This box joins the supply to the pump motor. Measure from the centre of its underside; "back" means toward the fan.

- Seat: 56 mm square, with M4 threads at ±21 mm both ways.
- Motor leads: up through the centre, in a grommet for a 12 mm hole.
- Conduit: G1/2, from the back, parallel to the motor. Its mouth is 66 mm back and 17.5 mm up.
- Fan cover: 9.8 mm below the underside, from 39 mm back.
- Terminal block: M4 screws 11 mm forward, 21 mm to each side. Its terminal screws are 21 mm forward, with their heads 20 mm up.
- Earth: M4 screw 14 mm back.
- Lid: on a plane 27 mm up at the centre, sloping down 25° toward the front, with M4 screws 83 × 56 mm apart in that plane.

Acid fumes and splashes occur. The electrician needs clear access to the terminals. 6,000 a year.

The box needs a threaded conduit entry, tapped holes and a flat sealing rim in one piece, at 6,000 a year. Die-cast A380 gives all three, and it is painted against the fumes.

The sloping joint serves both ends. At the terminals the wall ends 17 mm up, below the tops of the screw heads, so a screwdriver reaches them freely. At the back it rises to 40 mm, which leaves room for the conduit spout, whose top is at 31 mm. A level joint above the spout would put the terminals in a well.

Walls are 2.5 mm with 1.5° of draft. Floor and rim are 4 mm, since an M4 thread then has 4 / 0.7 = 5.7 turns. The spout keeps 2.4 mm of metal outside its 14 mm long thread.

The front corners are cut back to make room for two lid screws. The other two sit in ears behind the back wall, one on each side of the spout.

The part in build123d (millimetres):

```python
"""Terminal box."""

from build123d import *

M4 = 4
M4_CLEAR = 4.5
BOX_PITCH = 42
BOX_HALF = 28
BOX_FRONT = 41
BOX_H = 46
BOX_WALL = 2.5
BOX_FLOOR = 4
RIM_T = 4
SPLIT_H, SPLIT_ANGLE, LID_PITCH, BOX_DRAFT = 27, 25, (83, 56), 1.5
ENTRY_H, ENTRY_D, ENTRY_END = 17.5, 27, 66
G_HALF = 20.955
G_HALF_CORE = 19
G_HALF_L = 14
LEAD_HOLE = 12
BLOCK_EARS = (-11, 42)
EARTH_AT = 14
UP = (Align.CENTER, Align.CENTER, Align.MIN)
DOWN = (Align.CENTER, Align.CENTER, Align.MAX)
CUT = Mode.SUBTRACT
BOX_SCREW_PLACES = GridLocations(BOX_PITCH, BOX_PITCH, 2, 2).locations
LID_SCREW_PLACES = GridLocations(*LID_PITCH, 2, 2).locations
EAR_PLACES = [Pos(BLOCK_EARS[0], side * BLOCK_EARS[1] / 2) for side in (-1, 1)]
SPLIT = Plane(Pos(Z=SPLIT_H) * Rot(Y=-SPLIT_ANGLE))
ENTRY = Plane((ENTRY_END, 0, ENTRY_H), x_dir=(0, 1, 0), z_dir=(-1, 0, 0))


def outline(*corners):
    """A face through corners (x, y), or (x, y, fillet radius)."""
    with BuildSketch() as sketch:
        with BuildLine():
            Polyline([c[:2] for c in corners], close=True)
        make_face()
        for x, y, radius in (c for c in corners if len(c) == 3):
            fillet(sketch.vertices().sort_by_distance((x, y, 0))[0], radius)
    return sketch.sketch


def box_plan(grow=0, stretch=1):
    half, front = BOX_HALF + grow, BOX_FRONT + grow
    side = [(half, half), (-26 - grow / 3, half), (-front, 16 + grow / 2)]
    return [(x * stretch, y, 5 + grow) for x, y in side + [(x, -y) for x, y in side[::-1]]]


def rim_plan(stretch=1):
    half, front, rear, ear = BOX_HALF + 5.5, BOX_FRONT + 4, BOX_HALF + 4, BOX_HALF + 16
    side = [(rear, 20, 3), (ear, 22, 5), (ear, half, 5), (-front, half, 6)]
    return [(x * stretch, y, r) for x, y, r in side + [(x, -y, r) for x, y, r in side[::-1]]]


def box_room(plane, floor):
    with BuildPart() as room:
        extrude(plane.offset(floor) * outline(*box_plan(0.1 - BOX_WALL)), BOX_H, taper=-BOX_DRAFT)
        fillet(room.faces().sort_by(Axis(plane.origin, plane.z_dir))[0].edges(), 0.5)
    return room.part


def box_half(plane, joint, floor, rim):
    """A drafted tub that grows from plane and ends in a rim at joint, which looks away from it."""
    with BuildPart() as half:
        extrude(plane * outline(*box_plan()), BOX_H, taper=-BOX_DRAFT)
        fillet(half.faces().sort_by(Axis(plane.origin, plane.z_dir))[0].edges(), 3.5)
        with BuildPart():
            extrude(plane.offset(-6) * outline(*rim_plan()), BOX_H + 12, taper=-0.7)
            split(bisect_by=joint.offset(-rim), keep=Keep.TOP)
        add(box_room(plane, floor), mode=CUT)
        split(bisect_by=joint, keep=Keep.BOTTOM)
    return half.part


cast = False

length = ENTRY_END - BOX_HALF
with BuildPart() as box:
    add(box_half(Plane.XY, SPLIT, BOX_FLOOR, RIM_T))
    with Locations(ENTRY):
        Cone(ENTRY_D / 2 - 0.6, ENTRY_D / 2, length + 1, align=UP)
        Cone(G_HALF_CORE / 2 - 0.3, G_HALF_CORE / 2 - 1.3, length + 4, align=UP, mode=CUT)
    Cone(LEAD_HOLE / 2, LEAD_HOLE / 2 + 0.3, BOX_FLOOR, align=UP, mode=CUT)
    if not cast:
        with Locations(ENTRY):
            Cylinder(G_HALF / 2, G_HALF_L, align=UP, mode=CUT)
            Cylinder(G_HALF_CORE / 2, G_HALF_L + 4, align=UP, mode=CUT)
        with Locations(BOX_SCREW_PLACES):
            Cylinder(M4_CLEAR / 2, BOX_FLOOR, align=UP, mode=CUT)
        with Locations(EAR_PLACES + [Pos(EARTH_AT, 0)]):
            Cylinder(M4 / 2, BOX_FLOOR, align=UP, mode=CUT)
        with Locations([SPLIT.location * p for p in LID_SCREW_PLACES]):
            Cylinder(M4 / 2, RIM_T, align=DOWN, mode=CUT)

result = box.part
```
